In the right half of a drone's tailplane sits a small servo, screwed to a flat cover that closes an opening in the lower skin. We need the seat for that cover, inside the skin, at 150 a year.

Datum: the plane in which the servo's arm swings, and the tailplane's leading edge, taken inside its skin. The cover is 59 × 48 × 1.5. It runs from 45 inboard to 14 outboard of that plane, and from 34.5 to 82.5 behind the edge. Four 2.2 mm tapping screws, 6.5 long, hold it 3.8 in from its sides. The cover's inner face lies 7.7 below the tailplane's middle plane, and the skins are about 17 apart at the thickest point.

The servo is 30 × 14 × 33, and 42 long over its ears. It must go in and out with its cover, lead and plug. A spar's rear side is 31 behind the leading edge.

At stall the servo pushes with 30 N on a 20 mm arm. The skin is 1 mm ASA.

Screws won't hold in a 1 mm skin, so the seat is a nylon frame bonded behind the opening's edge. It reaches 3 mm beyond the cover all round, which gives it a bonding rim and still clears the spar by half a millimetre. Its outside follows the skin's curve and its seat is flat, which sintering gives without any tool.

The window is 40 × 44. That passes the servo over its ears, with the plug after it. It is set toward the inboard side, where the servo's body lies.

Four 5.6 mm bosses stand at the corners, outside the window, with 1.7 pilot holes. Through the 1.5 cover each screw bites 5 mm deep. The 30 N push acts about 12 mm below the cover, which adds only some 5 N to a screw, so small tapping screws in PA12 are enough, also after the servo has been changed a few times.

The part in build123d (millimetres):

```python
"""Right elevator bay, where it lies in the aircraft: x = 0 is the aircraft's middle and +x its left, y runs aft, and z up from the tailplane's middle plane.
The servo arm's plane is at x = -196, and the leading edge, inside the skin, at y = 1131.
The left bay is drawn first and then mirrored. Its hinge frame has its origin on the elevator's hinge, in the arm's plane, with x outboard, y aft and z up."""

import math
from collections import namedtuple
from functools import cache
from build123d import *

SKIN = 1  # wing, tailplane and fins
BOND = 0.18  # bond line under a skin
TAIL_FOIL = (0.1, 0)
TAIL_LE = 1131
TAIL_CHORD = 170
Flap = namedtuple("Flap", "chord nose shroud lever")  # hinge to trailing edge, nose radius, skin's edge ahead of the hinge, horn length
TAIL_FLAP = Flap(41, 5.1, 3.5, 20)
ELEVATOR_HORN = 196
ROD_RUN = 64  # from the servo's axis to the hinge
Servo = namedtuple("Servo", "long wide high ears axis z pitch rows hole screw pilot")  # case sizes; z: its middle in the hinge frame; the holes in its ears, their screws and pilot holes
STANDARD_SERVO = Servo(40.4, 20, 36.7, 54.5, 10.1, 1.1, 49.5, (-5, 5), 4.4, 3.5, 2.8)  # the standard hobby servo: four holes of 4.4 on 49.5 x 10
TAIL_SERVO = Servo(30, 14, 33, 42, 7.5, -0.7, 37.6, (0,), 2.3, 2.2, 1.7)
SERVOS = dict(aileron=STANDARD_SERVO, rudder=TAIL_SERVO._replace(z=-1.2), elevator=TAIL_SERVO)
CASE_X, COVER = -4, 1.5
BIG = 2000


def slab(x=(-BIG, BIG), y=(-BIG, BIG), z=(-BIG, BIG)):
    """A box between pairs of limits."""
    return Solid.make_box(abs(x[1] - x[0]), abs(y[1] - y[0]), abs(z[1] - z[0]), Plane((min(x), min(y), min(z))))


def about(middle, half):
    return middle - half, middle + half


def rod(d, start, way, long):
    return Solid.make_cylinder(d / 2, long, Plane(start, z_dir=way))


def across(x, y=0.0, z=0.0):
    """The plane of a rib at x, with its origin at y."""
    return Plane((x, y, z), x_dir=(0, 1, 0), z_dir=(1, 0, 0))


def bore(place, d, deep, above=0.0):
    """A hole that goes down a place's z."""
    return place * rod(d, (0, 0, above), (0, 0, -1), deep + above)


def foil_point(t, chord, foil, grow):
    """A point of a NACA section, grown outward; t runs from -1 (trailing edge, below) through 0 (nose) to 1."""
    def core(t):
        s = t * t
        half = 5 * foil[0] * (0.2969 * abs(t) - 0.126 * s - 0.3516 * s ** 2 + 0.2843 * s ** 3 - 0.1036 * s ** 4)
        line = foil[1] * (1 - ((s - 0.4) / (0.4 if s < 0.4 else 0.6)) ** 2)
        return Vector(s * chord, (line + math.copysign(half, t)) * chord)
    along = (core(min(t + 1e-4, 1)) - core(max(t - 1e-4, -1))).normalized()
    p = core(t) + Vector(-along.Y, along.X) * grow
    return p.X + max(grow, 0) * t ** 16, p.Y


def foil_wire(plane, chord, foil, grow, side=0, beyond=0.0, last=0.97):
    """A section on a plane, its nose at the origin. With side: that half only, carried on by beyond past the chord line.
    What lies inside a skin ends bluntly at last."""
    last = 1 if grow > 0 else 0.998 if side else last

    def face(side):
        points = [plane.from_local_coords((*foil_point(side * last * k / 14, chord, foil, grow), 0)) for k in range(15)]
        ways = [plane.y_dir * (points[1] - points[0]).dot(plane.y_dir), (points[-1] * 3 - points[-2] * 4 + points[-3]) / 2]
        return Edge.make_spline(points, ways, parameters=list(range(15)), scale=False)

    if not side:
        over, under = face(1), face(-1)
        return Wire([over, Edge.make_line(over @ 1, under @ 1), under])
    curve = face(side)
    front, back = (p - plane.y_dir * ((p - plane.origin).dot(plane.y_dir) + side * beyond) for p in (curve @ 0, curve @ 1))
    corners = [curve @ 1, back, front, curve @ 0]
    return Wire([curve, *(Edge.make_line(a, b) for a, b in zip(corners, corners[1:]))])


def tailplane(xs, grow=SKIN, side=0, beyond=0.0):
    return Solid.extrude(Face(foil_wire(across(xs[0], TAIL_LE), TAIL_CHORD, TAIL_FOIL, grow, side, beyond)), (xs[1] - xs[0], 0, 0))


ELEVATOR_IN_TAIL = Pos(ELEVATOR_HORN, TAIL_LE + TAIL_CHORD + SKIN - TAIL_FLAP.chord, 0)


def post_ends(servo, more=0.0):
    """How far the posts under a servo's ears reach, about its output axis."""
    return about(servo.axis - servo.long / 2, servo.pitch / 2 + servo.screw + 0.4 + more)


def cover_limits(servo):
    """A servo cover's x and y in the hinge frame, and the height of its inner face."""
    return (-servo.high - 12, 14), tuple(y - ROD_RUN for y in post_ends(servo, 2.6)), servo.z - servo.wide / 2


def cover_outline(servo, play=0.0):
    x, y, _ = cover_limits(servo)
    with BuildSketch() as outline:
        with Locations((sum(x) / 2, sum(y) / 2)):
            RectangleRounded(x[1] - x[0] + 2 * play, y[1] - y[0] + 2 * play, 3.2 + play)
    return outline.sketch


def prism(sketch, z, place=Location()):
    """A sketch on XY drawn between two heights, then placed."""
    return place * Solid.extrude(Pos(0, 0, z[0]) * sketch.face(), (0, 0, z[1] - z[0]))


def servo_axis(servo):
    return Pos(0, -ROD_RUN, servo.z)


def cover_screws(servo):
    x, y, z = cover_limits(servo)
    return [Pos(u, v, z - COVER) * Rot(180, 0, 0) for u in (x[0] + 3.8, x[1] - 3.8) for v in (y[0] + 3.8, y[1] - 3.8)]


def bay_blocks(servo):
    """The rim on which a servo's cover is screwed, in the hinge frame."""
    inner = cover_limits(servo)[2]
    return [prism(cover_outline(servo, 3), (inner - 6, inner + 3)), *(bore(place, 5.6, COVER + 6.5) for place in cover_screws(servo))]


def bay_cuts(servo):
    """The cover's recess, and the window that passes the servo, its lead and its plug into the hollow behind."""
    inner = cover_limits(servo)[2]
    window = servo_axis(servo) * slab((CASE_X - servo.high - 0.6, 2.5), post_ends(servo, 0.4), (-servo.wide, 3.5 - servo.wide / 2))
    return [prism(cover_outline(servo, 0.3), (inner - 8, inner)), window, *(bore(place, 1.7, COVER + 5.7) for place in cover_screws(servo))]


def servo_bay(servo, hinge, room):
    inner = cover_limits(servo)[2]
    with BuildPart() as bay:
        add([hinge * block for block in bay_blocks(servo)])
        add(room, mode=Mode.INTERSECT)
        add(prism(cover_outline(servo), (inner, inner + 2.5), hinge))
        add([hinge * cut for cut in bay_cuts(servo)], mode=Mode.SUBTRACT)
    return bay.part


@cache
def make_left_elevator_bay():
    return servo_bay(SERVOS["elevator"], ELEVATOR_IN_TAIL, tailplane(about(ELEVATOR_HORN, 70), -BOND))


part = make_left_elevator_bay()

result = part.mirror(Plane.YZ)
```
